The rear end of a fan-cooled motor needs a shield that carries the second shaft bearing and the fan's cowl. Take z = 0 at the frame's rear end, positive toward the fan. The frame has a 110 mm bore and four lugs for M5 bolts on a 126 mm circle, at 0, 90, 180 and 270 degrees. A 6202 bearing (35 mm outside, 11 mm wide) starts at z = 5, with a wave washer behind it, 34.6 mm across and 1.7 mm high when fitted, that presses with 60 N. A 15 x 26 x 7 seal ends at z = 26, and the fan starts at z = 30. The cowl is 137.5 mm inside and has four 4.5 mm holes at z = 4.5, turned 6 degrees from the bolts. The shaft grows as it warms, and water jets reach this end. We build 10,000 motors a year.

Here the bearing has to move: the shaft lengthens when warm, and the other end is fixed. So the 35.01 mm bore runs on past the bearing to z = 17.7, where the wave washer rests on a step. The seal sits in a 26 mm bore beyond it.

That seal guards only the shaft. Where the shield meets the frame, metal lies on metal with no gasket or O-ring, and jets can drive water through a dry joint to the winding. So a bead of non-hardening sealing compound goes round the foot of the spigot before the shield is bolted on. The bolts squeeze it out until metal meets metal, and it has to be renewed whenever the shield comes off.

The part is die cast in A380 with walls of about 3.5 mm and a rim 6.6 mm thick. The 109.96 mm spigot and the bearing's bore are turned to one axis, which keeps the rotor centred.

Bolts and cowl screws share four pads at the rim, each 19 mm wide and 9 mm thick. The M5 holes run along the axis and the M4 threads run inward. The 6 degree turn keeps them 6.6 mm apart, which leaves 1.8 mm of metal between them. The pads end 68.4 mm from the axis, which leaves the cowl 0.35 mm all round. Their ends stay as cast, and pads at 68.7 mm would leave only 0.05 mm; a die casting this wide varies by more than that, so some cowls would jam. The screws draw the thin sheet down onto the pads.

CAD program (CadQuery, mm):

```python
"""Rear shield. Here z = 0 is the face of the motor's front flange, so the frame's rear end lies at z = 144; z runs toward the fan."""

import math
import cadquery as cq

STOCK = 0.5  # on the machined faces of die castings
PLAY = 0.04  # off the diameter of a spigot
H35 = (35 + 0.01) / 2  # sliding seat of the ball bearing, H7
PITCH, CLEAR = {3: 0.5, 4: 0.7, 5: 0.8, 6: 1, 8: 1.25}, {3: 3.4, 4: 4.5, 5: 5.5, 6: 6.6, 8: 9}  # metric threads and their clearance holes
B6202 = (15, 35, 11)
FRAME_TO = 144
FRAME_R = 58.5
LUG_LONG = 8.5
LUG_CIRCLE = 126
STATOR_D = 110
FAN_BEARING = 149
SHIELD_END = 170
COWL_R = 69.5
COWL_SHEET = 0.76
COWL_SCREW = 148.5
COWL_TURN = 6


def turned(*profile):
    """A closed (r, z) profile revolved about z."""
    return cq.Workplane("XZ").polyline(profile).close().revolve(360, (0, 0, 0), (0, 1, 0))


def tapped(d, depth):
    """A blind metric thread along -z, with the rest of its drilled hole."""
    r, end = (d - PITCH[d]) / 2, depth + 1.6 * PITCH[d]
    return turned((0, 0), (d / 2, 0), (d / 2, -depth), (r, -depth), (r, -end), (0, -end - 0.36 * r))


MOTOR_SEAL = (15, 26, 7)
WAVE = (29, 34.6, 0.4, 1.7)  # wave washer: bore, outside, sheet, fitted height; it is 3.8 high when free
WAVE_SEAT = FAN_BEARING + B6202[2] + WAVE[3]
SHIELD_R = (STATOR_D - PLAY) / 2
REAR_SPIGOT_CUT = [(50, FRAME_TO - 4), (SHIELD_R - 0.5, FRAME_TO - 4), (SHIELD_R, FRAME_TO - 3.5), (SHIELD_R, FRAME_TO), (70, FRAME_TO)]  # a bead of sealing compound goes round the spigot's foot
REAR_BORE_CUT = [(H35, FAN_BEARING - 2), (H35, WAVE_SEAT), (MOTOR_SEAL[1] / 2, WAVE_SEAT), (MOTOR_SEAL[1] / 2, SHIELD_END + 1)]
COWL_SEAT = COWL_R - COWL_SHEET - 0.35  # room for the cowl, as the pads' ends stay as cast
SEAL_MOUTH = 1.6  # a cast lead-in
LUG_INNER, LUG_WIDTH = 56, 19


def rear_shield_casting():
    seat, back = FRAME_TO - STOCK, FRAME_TO + LUG_LONG
    shield = turned(
        (52, seat - 4), (55.4, seat - 4), (55.5, seat), (FRAME_R, seat), (FRAME_R - 0.4, back), (54, back + 2), (22, back + 5), (21.5, 164), (17, 165), (16.8, SHIELD_END),
        (13.6, SHIELD_END), (12.4, SHIELD_END - SEAL_MOUTH), (12.7, WAVE_SEAT - STOCK), (16.9, WAVE_SEAT - STOCK), (17.2, FAN_BEARING - 1), (21, FAN_BEARING - 1), (21.3, back + 1.5), (51.6, back - 1.5),
    )
    w = LUG_WIDTH / 2
    inner, outer = math.sqrt(LUG_INNER**2 - w**2), math.sqrt(COWL_SEAT**2 - w**2)
    lug = (
        cq.Workplane("XY", origin=(0, 0, seat))
        .moveTo(inner, -w)
        .lineTo(outer, -w)
        .threePointArc((COWL_SEAT, 0), (outer, w))
        .lineTo(inner, w)
        .threePointArc((LUG_INNER, 0), (inner, -w))
        .close()
        .extrude(back - seat + STOCK, taper=1)
    )
    for a in range(0, 360, 90):
        shield = shield.union(lug.rotate((0, 0, 0), (0, 0, 1), a - COWL_TURN / 2))
    return shield


spigot_cut = turned((50, -300), *REAR_SPIGOT_CUT, (70, -300))
bore_cut = turned((0, FAN_BEARING - 2), *REAR_BORE_CUT, (0, SHIELD_END + 1))
lug_holes = (
    cq.Workplane("XY", origin=(0, 0, FRAME_TO))
    .polarArray(LUG_CIRCLE / 2, 0, 360, 4)
    .circle(CLEAR[5] / 2)
    .extrude(LUG_LONG + 2, both=True)
)
shield = rear_shield_casting().cut(spigot_cut).cut(bore_cut).cut(lug_holes)

cowl_hole = tapped(4, 9.5).rotate((0, 0, 0), (0, 1, 0), 90).translate((COWL_R, 0, COWL_SCREW))
for a in range(0, 360, 90):
    shield = shield.cut(cowl_hole.rotate((0, 0, 0), (0, 0, 1), a - COWL_TURN))

result = shield
```
